At the loading station a small air actuator swings a blade into the open case to hold its flap aside. Something must hold that actuator up from the conveyor. Datum is the top of the conveyor's side box, 40 mm wide with rounded edges. The actuator's mounting plate stands upright from 240 to 395 mm above it and is to be welded against the front of your part. The heads of its screws, 13 mm across, stick out behind the plate on a vertical line 28 mm to the inner side of the box's middle, and need a key.

The actuator weighs 2 kg. A jammed blade pushes sideways with 78 N, 325 mm up and as much as 420 mm in front of your part's middle. Sixty a year, dry hall, painted with the conveyor.

A plain upright is enough, so this is a sawn length of 40 x 40 x 3 tube in S235, with square ends and no machining. It is as wide as the box, so two of its walls stand over the box's rounded edges, and the weld fills the gap there. Its side lies 20 mm from the middle and the screw heads begin at 21.5, so they just clear, as long as the weld on that side stops short of them.

The length is 340 mm. That puts 100 mm of the tube behind the mounting plate, which starts at 240, and leaves the plate free above.

With a jammed blade the foot sees 78 × 325 = 25,000 Nmm. The tube's section modulus, with its rounded corners, is 4,900 mm³, so the stress is 5 MPa, and the top moves about 0.05 mm. The push also twists the closed tube with 78 × 420 = 33,000 Nmm, which makes 4 MPa of shear. A thinner tube would hold, but 3 mm is easy to weld.

The part in FreeCAD (millimetres):

```python
"""Spreader post."""

import FreeCAD as App
import Part
from FreeCAD import Vector


def slab(width, height, radius, z0, z1):
    """A rounded rectangle from z0 to z1."""
    box = Part.makeBox(width, height, z1 - z0, Vector(-width / 2, -height / 2, z0))
    upright = [e for e in box.Edges if abs(e.CenterOfMass.z - (z0 + z1) / 2) < 0.001]
    return box.makeFillet(radius, upright)


def box_tube(section, length):
    """Rectangular tube (width, height, wall) along Z."""
    width, height, wall = section
    outer = slab(width, height, wall + 1, 0, length)
    inner = slab(width - 2 * wall, height - 2 * wall, 1, 0, length)
    return outer.cut(inner)


SMALL = (40, 40, 3)
SPREADER_POST_L = 340

result = box_tube(SMALL, SPREADER_POST_L)
Part.show(result)
```
